Each corner of a lifting deck has a screw jack with a guide rod on either side. If the three aren't parallel, they jam. This part holds them on a welded table that isn't flat.

Datum: the jack's axis, and this part's top face.

- Jack foot 120 × 220 mm, spigot 70 mm diameter and 8 mm deep, below it a 60 mm tube that reaches 135 mm under the face, four M16 screws at ±40, ±92 mm
- Two guide bushes at ±150 mm, 15 mm forward: body 56 mm, reaching 60 mm under the face, flange 90 mm, three M8 screws on a 74 mm circle
- A 1 mm shim the size of the jack's foot lies between this part and the table
- Jack load 37 kN down
- Side load 2.5 kN on each rod, up to 280 mm above the face
- 120 a year

Parallel bores are the whole point, so the jack's spigot and both bushes sit in one plate, and their three pilots are bored in a single set-up. The plate is cut by laser from S355, ground flat and blackened. The table stays as welded.

The jack's 37 kN goes straight down through foot and shim. The plate has to resist the rods instead: 2.5 kN at 280 mm is 0.7 kN·m at each bush. Just inside a bush the plate is about 173 mm wide net of a screw hole, and at 24 mm thick it sees some 42 MPa.

The outline is 400 × 230, wide round the jack's foot and narrowing to 110 at the ends, which leaves at least 5 mm beyond each bush flange. Two 6.6 mm holes at ±82 hold the plate down for boring.

The model, in OpenSCAD:

```openscad
// Jack plate. Holds a jack and both its guides parallel, in pilots bored in one set-up. Drawn from its underside: the top face lies on z = 24.

$fn = 96;
eps = 0.01;

JACK_FOOT = [120, 220, 18];
JACK_SCREWS = [40, 92];
JACK_PLATE = [400, 230, 24];
JACK_SPIGOT = [70, 8];
TOOLING_HOLES = [[-82, 0], [82, 0]];
GUIDE_X = 150;
GUIDE_Y = 15;
GUIDE_BUSH = [56, 60];
GUIDE_FLANGE = [90, 15];
GUIDE_PCD = 74;
CLEAR_6 = 6.6;  // ISO 273 medium
CLEAR_16 = 17.5;
BOTH = [-1, 1];

// Points evenly spaced on a circle.
function ring(pcd, count, start = 0) =
    [for (k = [0 : count - 1]) polar(pcd / 2, start + 360 * k / count)];

function polar(r, angle) = r * [cos(angle), sin(angle)];

function corners(x, y) = [for (a = BOTH, b = BOTH) [a * x, b * y]];

function shifted(points, by) = [for (p = points) p + by];

function xy(p) = [p[0], p[1]];

function unit(v) = v / norm(v);

// The arc that rounds corner p, between its neighbours a and b, anticlockwise.
function rounded(a, p, b) =
    let (
        r = p[2],
        u = unit(xy(a) - xy(p)),
        v = unit(xy(b) - xy(p)),
        half = acos(u * v) / 2,
        centre = xy(p) + unit(u + v) * r / sin(half),
        start = atan2(u[0], -u[1]),
        sweep = 180 - 2 * half,
        steps = ceil($fn * sweep / 360)
    )
    [for (k = [0 : steps]) centre + polar(r, start + sweep * k / steps)];

// A closed convex outline; each corner's third number is its radius.
module outline(points) {
    n = len(points);
    polygon([
        for (i = [0 : n - 1])
            each rounded(points[(i + n - 1) % n], points[i], points[(i + 1) % n])
    ]);
}

module bore(d, z0, z1, at = [[0, 0]]) {
    for (p = at)
        translate([p[0], p[1], z0 - eps])
            cylinder(d = d, h = z1 - z0 + 2 * eps);
}

// A bored seat on a plate's origin, with its lead-in.
module bored_seat(d, thickness) {
    bore(d, 0, thickness);
    translate([0, 0, thickness - 1])
        cylinder(r1 = d / 2, r2 = d / 2 + 1 + eps, h = 1 + eps);
}

GUIDES = [for (side = BOTH) [side * GUIDE_X, GUIDE_Y]];
GUIDE_SCREWS = ring(GUIDE_PCD, 3, 90);

// Wide round a jack, and narrow at both its guides.
module yoke(size, waist, end) {
    side = [
        [waist, -size[1] / 2, 15],
        [size[0] / 2, GUIDE_Y - end, 25],
        [size[0] / 2, GUIDE_Y + end, 25],
        [waist, size[1] / 2, 15]
    ];
    outline(concat(side, [for (i = [3 : -1 : 0]) [-side[i][0], side[i][1], side[i][2]]]));
}

t = JACK_PLATE[2];

difference() {
    linear_extrude(height = t)
        yoke(JACK_PLATE, JACK_FOOT[0] / 2 + 5, GUIDE_FLANGE[0] / 2 + 10);
    bored_seat(JACK_SPIGOT[0], t);
    for (guide = GUIDES)
        translate(guide)
            bored_seat(GUIDE_BUSH[0], t);
    bore(CLEAR_16, 0, t, corners(JACK_SCREWS[0], JACK_SCREWS[1]));
    bore(CLEAR_6, 0, t, TOOLING_HOLES);
    for (guide = GUIDES)
        bore(8, 0, t, shifted(GUIDE_SCREWS, guide));
}
```
